The top sheet of a robot's equipment cabinet is only 2 mm thick and needs support along its two long edges. Someone may lean on it with 500 N.

The support lies against the inner side of an edge rail that is already there. That rail has a slot for M8 nuts facing inward, 20 mm below the sheet. At both ends, cross rails stand 700 mm apart, face to face. The sheet's screws are M8, 125 mm to each side of the middle and 20 mm in from the edge rail's inner side. They come from above and must be able to find their thread although the sheet's holes vary a little.

The cabinet's frame is built from 40 mm slot 8 profile, and its fitters use slot nuts and hexagon keys. Indoors, dry. Two per cabinet, 200 a year.

A length of the same 40 mm slot 8 profile, sawn and drilled, needs no new stock or tool. Its top slot takes the sheet's two screws in sliding nuts, so their places along the rail need no machining and follow the sheet's holes.

It is cut to 698 mm, which leaves 1 mm at each cross rail, so it drops in without being fitted.

Two 9 mm holes go straight through, 130 mm from the ends. M8 screws pass through them into nuts in the edge rail's slot and pull the two rails together side by side. If someone leans on the middle, each screw has 250 N to carry. The holes run through the profile's centre, 7.8 mm below the floor of the top slot, so the screws don't block the nuts that slide above them.

CAD program (CadQuery, mm):

```python
"""Deck rail, drawn standing on one end at z = 0: z runs along it, x away from the edge rail, and y up to the sheet."""

import cadquery as cq

CLEAR = {3: 3.4, 4: 4.5, 5: 5.5, 6: 6.6, 8: 9, 10: 11}
PROFILE = 40  # slot 8 profile
SLOT = (8.2, 4.5, 20, 12.2)  # opening, lip, width under the lips, depth
CORE_HOLE = 6.8
CABINET_Y = 390
TIE_IN = 130  # a rail's holes from its ends
DECK_RAIL = 2 * (CABINET_Y - PROFILE - 1)  # under the top panel's long edges


def slot_outline():
    """One slot, opening toward +x."""
    opening, lip, wide, depth = SLOT
    face = PROFILE / 2
    half = [(face + 1, opening / 2), (face - lip, opening / 2), (face - lip, wide / 2), (face - lip - 2.5, wide / 2), (face - depth, 4.8)]
    return cq.Workplane("XY").polyline(half + [(x, -y) for x, y in reversed(half)]).close()


def square_profile(length):
    body = cq.Workplane("XY").rect(PROFILE, PROFILE).extrude(length).edges("|Z").fillet(3)
    slot = slot_outline().extrude(length)
    for angle in (0, 90, 180, 270):
        body = body.cut(slot.rotate((0, 0, 0), (0, 0, 1), angle))
    corners = cq.Workplane("XY").rarray(30, 30, 2, 2).rect(5.5, 5.5).extrude(length).edges("|Z").fillet(1)
    core = cq.Workplane("XY").circle(CORE_HOLE / 2).extrude(length)
    return body.cut(corners).cut(core)


def rail_holes(length, inset):
    return [(0, z) for z in (inset, length - inset)]


length = DECK_RAIL

holes = (
    cq.Workplane("YZ")
    .pushPoints(rail_holes(length, TIE_IN))
    .circle(CLEAR[8] / 2)
    .extrude(PROFILE, both=True)
)

result = square_profile(length).cut(holes)
```
